A heated lid, which customers already own, drops over two upright pins on our shaker. Please design the pin. Two go into each instrument, so 4,000 a year.

The lid needs a round pin 12 mm in diameter and 13 mm high. Users lower it by hand and can't see the pins while they do so, so it should find its place when it comes down a few millimetres off.

The pin stands on a flat plastic boss, 12.5 mm across. A hole runs down through boss and deck, 5.5 mm long in all and narrowing from 5.5 to 5.3 mm. The underside is flat, open and reachable during assembly. The pin must stay tight when the lid knocks it sideways.

Spilled samples and water reach it, and it is wiped with mild soap or 70% ethanol.

Water, soap and ethanol call for stainless steel, and 303 turns freely. Pin and stud are one piece from the bar, tumbled afterwards.

The head is 12 mm across and 13 mm high, as the lid asks. Its top is rounded with a radius of 5.5 mm, almost to a hemisphere, so a lid that comes down a little off slides into place. That leaves 7.5 mm of straight side to guide it.

An M5 stud passes through the 5.3 mm hole and takes a washer and nut from below. Boss, washer and nut add up to 5.5 + 1 + 4.7 = 11.2 mm, so the stud is 12 mm long. Its first 2 mm are relieved to 3.8 mm, so that the thread can run out and the shoulder sits flat on the boss. The full 12 mm shoulder spreads the nut's pull over the plastic and steadies the pin against knocks. The plastic creeps in time and the pull fades, so the nut is thread-locked, or knocks could work it loose. The threadlocker goes on the stud's end only, clear of the plastic, which it can crack.

CAD program (build123d, mm):

```python
"""Centring pin."""

from build123d import *

UP, DOWN = (Align.CENTER, Align.CENTER, Align.MIN), (Align.CENTER, Align.CENTER, Align.MAX)
PIN_D = 12
PIN_H = 13
PIN_DOME = 5.5
PIN_STUD = 12

with BuildPart() as pin:
    Cylinder(PIN_D / 2, PIN_H, align=UP)
    fillet(pin.edges().group_by(Axis.Z)[-1], PIN_DOME)
    Cylinder(1.9, 2, align=DOWN)  # thread relief
    with Locations((0, 0, -2)):
        Cylinder(2.5, PIN_STUD - 2, align=DOWN)  # M5
    chamfer(pin.edges().group_by(Axis.Z)[0], 0.5)

result = pin.part
```
